A flooded housing, 20,000 a year, stands 2 mm off the end wall of a washer's tank, holds the pump and covers a 114 x 64 mm window in that wall, centred 72 mm above the housing's datum, the centre of its back; the tank's floor is 140 mm below and its rim 124 mm above. In mm across and up, the back takes switch-box screws at ±47, 50 and 86, wall screws at ±66, 90, an M4 earth stud at 0, 68 and an M12 cable gland at -25, 68. At 38 mm from the back, the pump's flat side, 79 mm left of centre, is screwed on at heights -18 and -48, and a 17 mm pipe leaves to the right at -78, beside a bracket with M4 screws at height -70, 22 and 54 mm from the back; the pump draws from below at -96, a cover closes the front, and a cord may pull with 100 N.

A drawn pan gives a back and four sides without seams, and its open front lets the pump in. I use 1 mm steel DC01, powder coated, with the earth points masked.

The pump's flat side sets the width: 160 mm outside puts the left wall's inner face at 79 mm, right against it. The height of 232 mm covers the window and leaves 19 mm of free depth below the pump's inlet. It ends 8 mm under the rim. The depth is 76 mm. Corners of 26 mm and edge radii of 4 mm suit the draw.

All holes are pierced after drawing, so they keep their places. The six screw points on the back are 7.1 mm holes for pressed-in threaded standoffs, since 1 mm sheet holds too little thread. The pipe passes through 17.8 mm. Near the front, a 3.2 mm pilot in the left side and one in the right take tapping screws for the cover.

The part in build123d (millimetres):

```python
"""Pump housing, laid on its back: from the centre of the back, x runs to the right, y up the tank's wall and z to the open front."""

from math import radians, tan
from build123d import *

SILL_Z = 181
WALL_SCREWS = ((-66, 231), (66, 231))
HOUSING_W, HOUSING_H, HOUSING_D, HOUSING_CORNER, HOUSING_T, HOUSING_R, HOUSING_Z = 160, 232, 76, 26, 1, 4, 141
COVER_SCREW_Z = HOUSING_D - 5
OUTLET_Y = -78
OUTLET_Z = 38
PUMP_SCREWS, TAP_PILOT, TAP_HOLE = (-18, -48), 3.2, 4.5
COLLAR_D = 17
SEAT_SCREWS = (16, 8)
FLANGE_TOP = 28
FLANGE_SCREWS = [(x, y) for x in (-47, 47) for y in (-18, 18)]
SWITCH_BOX_Y = SILL_Z - HOUSING_Z + FLANGE_TOP
GLAND_HOLE = 12.2
LEAD_AT = (-25, SWITCH_BOX_Y)
STANDOFF_D = 7.1


def pan(length, width, corner, depth, t, r, brim=None, brim_r=None, draft=0):
    """A drawn pan, open upward, with the outside of its floor on z = 0; brim is the outline of its flange."""
    with BuildPart() as shell:
        with BuildSketch():
            RectangleRounded(length, width, corner)
        extrude(amount=depth, taper=-draft)
        if brim:
            with BuildSketch(Plane.XY.offset(depth)):
                RectangleRounded(*brim)
            extrude(amount=-t)
        with BuildSketch(Plane.XY.offset(t)):
            RectangleRounded(length, width, corner)
            offset(amount=t * tan(radians(draft)) - t)
        extrude(amount=depth, taper=-draft, mode=Mode.SUBTRACT)
        level = lambda k: shell.faces().filter_by(Plane.XY).sort_by(Axis.Z)[k]
        fillet(level(1).edges(), r)
        fillet(level(0).edges(), r + t)
        if brim:
            fillet(level(2).inner_wires()[0].edges(), brim_r or r)
            fillet(level(3).inner_wires()[0].edges(), (brim_r or r) + t)
    return shell.part


def housing_pressing():
    return pan(HOUSING_W, HOUSING_H, HOUSING_CORNER, HOUSING_D, HOUSING_T, HOUSING_R)


SEAT_HOLES = [(OUTLET_Y + SEAT_SCREWS[1], OUTLET_Z + s * SEAT_SCREWS[0]) for s in (-1, 1)]
STANDOFFS = [(x, SWITCH_BOX_Y + y) for x, y in FLANGE_SCREWS] + [(x, z - HOUSING_Z) for x, z in WALL_SCREWS]
HOUSING_BACK = [(TAP_HOLE, (0, SWITCH_BOX_Y)), (GLAND_HOLE, LEAD_AT), *[(STANDOFF_D, at) for at in STANDOFFS]]
HOUSING_SIDES = {
    1: [(COLLAR_D + 0.8, (OUTLET_Y, OUTLET_Z)), (TAP_PILOT, (0, COVER_SCREW_Z)), *[(TAP_HOLE, at) for at in SEAT_HOLES]],
    -1: [(TAP_PILOT, (0, COVER_SCREW_Z)), *[(TAP_HOLE, (y, OUTLET_Z)) for y in PUMP_SCREWS]],
}

with BuildPart() as housing:
    add(housing_pressing())
    for plane, holes in [(Plane.XY, HOUSING_BACK)] + [(Plane.YZ.offset(s * HOUSING_W / 2), h) for s, h in HOUSING_SIDES.items()]:
        with BuildSketch(plane):
            for d, at in holes:
                with Locations(at):
                    Circle(d / 2)
        extrude(amount=2 * HOUSING_T, both=True, mode=Mode.SUBTRACT)

result = housing.part
```
